Design the rear wall of a narrow control cabinet. Outside, the cabinet is 350 mm wide and rises 705 mm above the base, and its two upper edges are bevelled by about 22 mm; its roof and side frames are 2 mm steel. The wall must hold two filter fans for 92 mm square openings, a 22 mm isolator and seven M16 entries with nuts 20 mm across flats, for mains, air, network and signals. Two M4 earth studs are welded to its inner face: the supply's at x = 95 mm, 410 mm above the base, and the cabinet's at x = 110 mm, 140 mm above it. Seen in the cabinet's own x, from its centre line, a conveyor leg stands 50 mm behind the wall from x = 42 to 82 mm over the full height, and hands and plugs must get past it. The devices weigh less than 1 kg in all. The air indoors is dusty, and 50 cabinets are built a year.

The load is small, so the openings and the weld decide. I use 2 mm DC01, the same thickness as the sheets it joins, as one flat laser-cut blank with no folds. It follows the cabinet's outside and laps over the ends of roof and sides, which gives a weld along the top and both sides. It is powder coated with the cabinet, with the earth studs' threads and collars masked, because powder under a lug would insulate it.

The fans sit on the centre line, 100 and 580 mm above the base, so that air passes through the cabinet's height. The isolator, in a 22.5 mm hole, and six of the entries lie at x = 112 to 145 mm, beyond the leg. The nearest 16.5 mm hole clears the leg by 22 mm sideways. The air entry goes to the other side, at x = -37 mm.

No two entries are closer than 38 mm, so a spanner fits round each nut.

The part in build123d (millimetres):

```python
"""Rear panel. X runs from the cabinet's centre line, and Z from the floor: the base's top is at Z = 160."""

from functools import cache
from build123d import *

DECK_Z = 160
SHEET = 2
CAB_X = 173
CAB_REAR = 1298
CAB_TOP = 863
CAB_CHAMFER = 21
BUTTON_HOLE = 22.5
FAN, FAN_Z, ISOLATOR_AT = 92, (260, 740), (135, 680)  # on the rear panel
INLETS = ((135, 570), (-37, 400), (130, 420), (145, 480), (112, 460), (112, 380), (116, 760))  # mains, air, inverter, photocell, Ethernet, inverter's signals, safety inputs: all clear of the conveyor's leg


def sink(*outline):
    """Cuts a hole of this outline (diameter, depth) down from each current location."""
    points = [(0, 0, -outline[0][1]), *((d / 2, 0, -depth) for d, depth in outline)]
    points += [(0, 0, -outline[-1][1])] if outline[-1][0] else []
    add(Solid.revolve(Face(Wire.make_polygon(points)), 360, Axis.Z), mode=Mode.SUBTRACT)


def hole(d, depth):
    sink((d, 0), (d, depth))


def facing(at, way, x):
    return Plane(at, x_dir=x, z_dir=way).location


def on_rear(x, z):
    return facing((x, CAB_REAR + SHEET, z), (0, 1, 0), (-1, 0, 0))


def window(places, w, h, r):
    """Cuts a rounded window through the sheet under each place."""
    with BuildSketch(*places) as outline:
        RectangleRounded(w, h, r)
    for face, place in zip(outline.sketch.faces(), places):
        extrude(face, SHEET, dir=-Plane(place).z_dir, mode=Mode.SUBTRACT)


@cache
def make_rear_panel():
    x, top, c = CAB_X + SHEET, CAB_TOP + SHEET, CAB_CHAMFER + 0.6 * SHEET
    with BuildPart() as part:
        with BuildSketch(Plane.XZ.offset(-CAB_REAR)):
            Polygon((-x, DECK_Z), (x, DECK_Z), (x, top - c), (x - c, top), (c - x, top), (-x, top - c), align=None)
        extrude(amount=SHEET, dir=(0, 1, 0))
        window([on_rear(0, z) for z in FAN_Z], FAN, FAN, 1)
        with Locations(on_rear(*ISOLATOR_AT)):
            hole(BUTTON_HOLE, SHEET)
        with Locations([on_rear(*at) for at in INLETS]):
            hole(16.5, SHEET)
    return part.part


result = make_rear_panel()
```
